Electric leads in a floor-cleaning robot need a dry shelf over its wet, noisy rear compartment, from y −41 backward and, beside the dust bin, forward to y −4. In mm from the robot's centre (x right, y ahead, z from the floor), the shelf lies on walls 64 high inside a shell of radius 172, between wheel wells at x ±102, and is held between three Ø11.6 posts at (±138, −79) and (−30, −157), tops at 59, and shell bosses at 61 with 2.9 screws. It must clear the bin bay (x ±63, y −58.5 to 1), an air box behind it (x −17 to 57, back to y −72), motors Ø24.4 at (±120, −65), towers Ø23 at (±69, −94), a blower cap Ø40 at (16, −108), a probe Ø9 at (99, −114), a board 42 wide at the rear middle, and sensor leads rising near (±80, −56); 200,000 are needed yearly.

The load is only a few leads, so a flat ABS plate of 2.4 mm is enough. It is injection moulded, and every opening runs straight through, so the mould needs no slides.

The plate's underside is at 64 mm, on the walls' tops, but the posts end at 59. Three cups therefore reach down 5 mm to them. Each has a 2 mm floor that fills the gap between post and shell boss, so the shell's own screws clamp the cover and it needs none of its own.

The rim has a radius of 167.5 mm, about 5 mm inside the shell. The holes stay close to what rises through them, to keep damp and noise below: 26 mm round the motors, 25 round the towers, 42 round the blower cap and 12 round the probe. Two slots 10 mm wide let the sensor leads up. The front edge is notched round the bin bay and the air box, and its two tongues carry the leads forward beside the bay.

CAD program (CadQuery, mm):

```python
"""Inner cover. Closes the wet and noisy rear compartment; the leads to the rear lie on top of it."""

import math
import cadquery as cq

WALL = 2.4  # shell and chassis
DRAFT = 1.0
LARGE, SMALL = 2.9, 2.2  # thread-forming screws
CLEAR = {LARGE: 3.2, SMALL: 2.5}
DOME_R = 180
DOCK_BOARD = (42, 12.6)
DOCK_Y = -166.8
FILL_ANGLE = 304
REAR_POSTS = [(138, -79), (-138, -79), (-30, -157)]
POST_Z = 59
POST_D = 11.6
POST_BORE = 8
INNER_R, INNER_T, INNER_FRONT = 167.5, 2.4, -41  # the inner cover
PINION, A_LARGE, A_SMALL = (0.5, 12, 0.35), (0.5, 48, -0.35), (0.6, 12, 0.35)
B_LARGE, B_SMALL = (0.6, 54, -0.35), (0.8, 14, 0.25)
MOP_GEAR = (0.8, 46, -0.25)
MOTOR_370 = dict(d=24.4, long=30.8, boss=6.4, pitch=17, thread=3, shaft=2, reach=7.2)
WELL_X = (105, 146.8)
MOP = (69, -94)
MOP_HEADING = 30  # from the spindle to the motor
TOWER_BORE = 19
BAY, BAY_Z = (-63, 63, -58.5, 1), 64
FILTER_X = (-14, 54)
FAN = (16, -108)
PLENUM_Y = -70
PROBE_R = 151
PROBE_ANGLE = 7
PROBE_D = 6
NOZZLES = [(80.5, -56), (-80.5, -56)]


def polar(r, angle, about=(0, 0)):
    return about[0] + r * math.cos(math.radians(angle)), about[1] + r * math.sin(math.radians(angle))


def pitch_r(gear):
    return gear[0] * gear[1] / 2


def apart(a, b):
    return pitch_r(a) + pitch_r(b)


MOP_STAGES = [(PINION, A_LARGE), (A_SMALL, B_LARGE), (B_SMALL, MOP_GEAR)]
MOP_REACH = sum(apart(*stage) for stage in MOP_STAGES)  # from the spindle to the motor's axis
mops = [(s * MOP[0], MOP[1]) for s in (1, -1)]
motors = [polar(MOP_REACH, 90 - s * (90 - MOP_HEADING), (s * MOP[0], MOP[1])) for s in (1, -1)]

top, tongue = BAY_Z + INNER_T, WELL_X[0] - WALL - 2
points = [
    (DOME_R, -DOME_R),
    (DOME_R, INNER_FRONT),
    (tongue, INNER_FRONT),
    (tongue, -4),
    (BAY[1] + 1, -4),
    (BAY[1] + 1, PLENUM_Y - 3),
    (FILTER_X[0] - 4, PLENUM_Y - 3),
    (FILTER_X[0] - 4, BAY[2] - 1),
    (BAY[0] - 1, BAY[2] - 1),
    (BAY[0] - 1, -4),
    (-tongue, -4),
    (-tongue, INNER_FRONT),
    (-DOME_R, INNER_FRONT),
    (-DOME_R, -DOME_R),
]
plan = cq.Sketch().polygon(points + points[:1]).vertices().fillet(2)

base = cq.Workplane("XY", origin=(0, 0, BAY_Z))
disc = cq.Workplane("XY", origin=(0, 0, BAY_Z)).circle(INNER_R).extrude(INNER_T, taper=DRAFT)
cups = (
    cq.Workplane("XY", origin=(0, 0, BAY_Z))
    .pushPoints(REAR_POSTS)
    .circle((POST_D + 0.6) / 2)
    .extrude(POST_Z - BAY_Z, taper=DRAFT)
)
cover = base.placeSketch(plan).extrude(INNER_T, taper=DRAFT).intersect(disc)
cover = cover.union(cups)  # cups, which the shell's screws clamp

cover = (
    cover.copyWorkplane(cq.Workplane("XY", origin=(0, 0, top)))
    .pushPoints(REAR_POSTS)
    .circle(POST_BORE / 2)
    .cutBlind(POST_Z + 2 - top, taper=DRAFT)
    .pushPoints(REAR_POSTS)
    .circle(CLEAR[LARGE] / 2)
    .cutThruAll()
    .pushPoints(motors)
    .circle((MOTOR_370["d"] + 1.6) / 2)
    .cutBlind(-INNER_T, taper=DRAFT)
    .pushPoints(mops)
    .circle((TOWER_BORE + 6) / 2)
    .cutBlind(-INNER_T, taper=DRAFT)
    .pushPoints([polar(PROBE_R, FILL_ANGLE + PROBE_ANGLE)])
    .circle((PROBE_D + 6) / 2)
    .cutBlind(-INNER_T, taper=DRAFT)
    .pushPoints([FAN])
    .circle(42 / 2)
    .cutBlind(-INNER_T, taper=DRAFT)
)

# the lift sensors' leads come up here
for x, y in NOZZLES:
    side = math.copysign(1, x)
    cover = (
        cover.pushPoints([(x - side * 4, y - 3)])
        .slot2D(math.hypot(8, 6) + 10, 10, side * math.degrees(math.atan2(6, 8)))
        .cutBlind(-INNER_T, taper=DRAFT)
    )

dock_front = DOCK_Y + 14
dock = (
    cq.Sketch()
    .push([(0, (dock_front - DOME_R) / 2)])
    .rect(DOCK_BOARD[0] + 3, dock_front + DOME_R)
    .reset()
    .vertices()
    .fillet(2)
)
notch = cq.Workplane("XY", origin=(0, 0, top)).placeSketch(dock).extrude(-INNER_T, taper=DRAFT)

result = cover.cut(notch)
```
